- Closes the middle of a three-jaw gripper's head over its moving wedge; IP40, so nothing 1 mm thick may get in.
- Datum: axis and floor of the seat in the head. Seat 25.4 across and 1 deep.
- Three M2 threads at r 10.25, at 30, 150 and 270°. Countersunk heads 3.8 across, 1.2 high.
- Jaws at 90, 210 and 330°, 9.8 wide. Their low inner parts pass 0.5 under the seat floor. Their raised pads come in to 12.8 from the axis when closed. When open, a slot in each low part shows out to 11.3.
- Fingers may cross the centre 2 above the seat floor.
- No load beyond knocks and chips. 1,500 a year.

The jaws fix the outline. Flats 11.7 mm from the axis clear the closed pads by 1.1 mm and still cover the slots when the jaws are open. What remains is the 0.5 mm gap beneath, small enough for IP40. Between the flats the edge is round, 25.2 mm across, and drops into the seat with 0.1 mm all round.

Stainless 304 sheet of 1.52 mm takes the full 1.2 mm screw head and stays 0.48 mm below any finger that crosses the centre.

The blank is laser-cut, which needs no die at this volume. Its holes are drilled and countersunk in a jig, and tumbling takes off the burrs.

The part in build123d (millimetres):

```python
"""Centre cover."""

from math import cos, radians, sin, tan
from build123d import *

SIDE_ANGLES = (30, 150, 270)
COVER_D, COVER_FLAT = 25.2, 11.7
COVER_T = 1.52
COVER_SCREW_R = 10.25
COVER_SINK_D = 4.4
COVER_CLEAR = 2.4
DOWN = (Align.CENTER, Align.CENTER, Align.MAX)


def polar(r, angle, offset=0):
    """The point r out along angle, and offset to the left of that line."""
    a = radians(angle)
    return r * cos(a) - offset * sin(a), r * sin(a) + offset * cos(a)


def bore(d, depth):
    Cylinder(d / 2, depth, align=DOWN, mode=Mode.SUBTRACT)


def countersink(d, to_d, angle=90):
    Cone(to_d / 2, d / 2, (d - to_d) / 2 / tan(radians(angle / 2)), align=DOWN, mode=Mode.SUBTRACT)


COVER_POINTS = [polar(COVER_SCREW_R, a) for a in SIDE_ANGLES]


def cover_plan():
    with BuildSketch() as plan:
        Circle(COVER_D / 2)
        RegularPolygon(COVER_FLAT, 3, major_radius=False, rotation=SIDE_ANGLES[0], mode=Mode.INTERSECT)
    return plan.sketch


plan = cover_plan()
with BuildPart() as cover:
    extrude(plan, amount=COVER_T)
    with Locations(*[(*p, COVER_T) for p in COVER_POINTS]):
        bore(COVER_CLEAR, COVER_T)
        countersink(COVER_SINK_D, COVER_CLEAR)

result = cover.part
```
